Job: a fixed corner leg of a country dining table, from the floor to the underside of the top at 741 mm.

Datum: the leg's axis at floor level. Two rails meet the leg, both with tenons 12 mm thick and 75 mm high, centred 678.5 mm up:

- the long rail's shoulder is at x = 35; its tenon is 42 mm long, centred on y = 17;
- the end rail's shoulder is at y = 35; its tenon is 55 mm long, centred on x = −19.

Two 8 mm pegs cross each tenon, 20 mm above and below its middle, 17 mm from the long rail's shoulder and 32 mm from the end rail's.

The leg carries about 1 kN down, and 150 N sideways at the foot when the table is slid. The table's corner lies toward −x, −y. A leg this long won't fit our lathe. 240 a year.

The rails' shoulders stand 35 mm from the axis, so the head is 70 mm square. Both mortises are 1 mm deeper than their tenons, and 5 mm of wood remains between them. The long rail's pegs enter from the inner face and the end rail's from the outer end face, so the holes miss each other.

Below the head the leg is round and tapers from 66 mm to a 34 mm ankle. Under 150 N at the foot the highest stress is about 4 MPa, some 200 mm up where the leg is 41.5 mm thick. Pine takes that easily, so the leg is one length of pine with no joint at the shoulder.

The ankle stands 11 mm back toward the heel, so the toe points out along the diagonal. With the lathe too short, the leg is sawn square, drilled, mortised and shaped on the mill. The crease above the foot's pad keeps a 3.5 mm cutter radius.

The model, in CadQuery:

```python
"""Left corner leg."""

from math import cos, radians, sin, sqrt
import cadquery as cq

HEIGHT = 768
BOARD = 27
EDGE_ROUND = 3
DOWEL_D = 8
LEG_X = 642
LEG_Y = 162
LEG_D, ANKLE_D, FOOT_D, PAD_D = 66, 34, 57, 66  # the pad lies about the ankle's axis, so only the toe overhangs it
ANKLE_Z, TOE_Z, PAD_Z = 90, 21, 10
OFFSET, TOE_R, TOE_OUT = 11, 16, 45  # the ankle stands back toward the heel; a corner leg's toe points along the diagonal
QUIRK_R = 3.5  # a leg outgrows the lathe and is milled: the crease between pad and toe keeps the cutter's radius
HEAD, HEAD_LENGTH, POMMEL = 70, 195, 28  # square head, and the cove that leads up to it
APRON_DEPTH = 125
APRON_THICK = 27
RAIL_THICK = 22
SET_BACK = 5


class Tenon:
    def __init__(self, thick, width, length, outward, peg):  # outward: off the rail's middle; peg: from the shoulder
        self.thick, self.width, self.length = thick, width, length
        self.outward, self.peg = outward, peg


LONG_TENON, END_TENON = Tenon(12, 75, 42, 4.5, 17), Tenon(12, 75, 55, 0, 32)
PEG_ROWS = (-20, 20)
END_ROOM = 1
UNDER = HEIGHT - BOARD
SHOULDER_Z = UNDER - HEAD_LENGTH
FLARE_R = FOOT_D / 2 + OFFSET + 1  # the cove runs out just beyond the toe
APRON_Z = UNDER - APRON_DEPTH / 2
INSIDE_Y = LEG_Y - HEAD / 2
APRON_Y = INSIDE_Y + APRON_THICK / 2
END_X = LEG_X + HEAD / 2 - SET_BACK - RAIL_THICK / 2
KNUCKLE = HEAD - APRON_THICK  # 43, used here only as the depth of the peg holes
PEG_DEPTH = KNUCKLE


def cove_radius(out, rise):
    """Radius of an arc that starts upright and runs out by one distance over the other."""
    return (out**2 + rise**2) / (2 * out)


def foot_profile():
    """Pad, toe and cove: radius and height about the ankle's axis."""
    outline = (
        cq.Workplane("XY")
        .lineTo(PAD_D / 2, 0)
        .lineTo(PAD_D / 2, PAD_Z)
        .radiusArc((FLARE_R, TOE_Z), -TOE_R)
        .radiusArc((ANKLE_D / 2, ANKLE_Z), cove_radius(FLARE_R - ANKLE_D / 2, ANKLE_Z - TOE_Z))
        .lineTo(0, ANKLE_Z)
        .close()
    )
    crease = cq.selectors.NearestToPointSelector((PAD_D / 2, PAD_Z, 0))
    return cq.Sketch().face(outline.val()).vertices(crease).fillet(QUIRK_R)


def ankle_axis(toe):
    """The toe points to -y, turned by that angle."""
    return -OFFSET * sin(radians(toe)), OFFSET * cos(radians(toe))


def pad_foot(ankle):
    return (
        cq.Workplane("XZ", origin=(*ankle, 0))
        .placeSketch(foot_profile())
        .revolve(360, (0, 0), (0, 1))
        .intersect(cq.Workplane("XY").circle(FOOT_D / 2).extrude(ANKLE_Z))
    )


def square_head(length):
    """The cove from the round shoulder out to the corners of the head."""
    corner = HEAD / sqrt(2)
    blank = cq.Workplane("XY").rect(HEAD, HEAD).extrude(length).edges("|Z").fillet(EDGE_ROUND)
    return (
        cq.Workplane("XZ")
        .moveTo(0, SHOULDER_Z)
        .lineTo(LEG_D / 2, SHOULDER_Z)
        .radiusArc((corner, SHOULDER_Z + POMMEL), cove_radius(corner - LEG_D / 2, POMMEL))
        .lineTo(corner, length)
        .lineTo(0, length)
        .close()
        .revolve(360, (0, 0), (0, 1))
        .intersect(blank)
    )


def cut_joint(leg, tenon, mouth, facing, pegged_from):
    """Cut the mortise of a tenon, and its two peg holes."""
    mouth, facing, side = cq.Vector(*mouth, APRON_Z), cq.Vector(*facing, 0), cq.Vector(*pegged_from, 0)
    middle = mouth - facing * tenon.peg
    entry = middle + side * (HEAD / 2 - middle.dot(side))
    mortise = (
        cq.Workplane(cq.Plane(origin=mouth, xDir=(0, 0, 1), normal=facing))
        .rect(tenon.width, tenon.thick)
        .extrude(-(tenon.length + END_ROOM))
    )
    pegs = (
        cq.Workplane(cq.Plane(origin=entry, xDir=(0, 0, 1), normal=side))
        .pushPoints([(z, 0) for z in PEG_ROWS])
        .circle(DOWEL_D / 2)
        .extrude(-PEG_DEPTH)
    )
    return leg.cut(mortise).cut(pegs)


def make_corner_leg(hand):
    """hand: 1 for the right-hand corner of a long side, -1 for the left."""
    ankle = ankle_axis(hand * TOE_OUT)
    taper = (
        cq.Workplane("XY", origin=(*ankle, ANKLE_Z))
        .circle(ANKLE_D / 2)
        .workplane(offset=SHOULDER_Z - ANKLE_Z, origin=(0, 0, 0))
        .circle(LEG_D / 2)
        .loft()
    )
    leg = square_head(UNDER).union(taper).union(pad_foot(ankle))
    leg = cut_joint(leg, LONG_TENON, (-hand * HEAD / 2, LEG_Y - APRON_Y - LONG_TENON.outward), (-hand, 0), (0, 1))
    return cut_joint(leg, END_TENON, (hand * (END_X - LEG_X), HEAD / 2), (0, 1), (hand, 0))


result = make_corner_leg(-1)
```
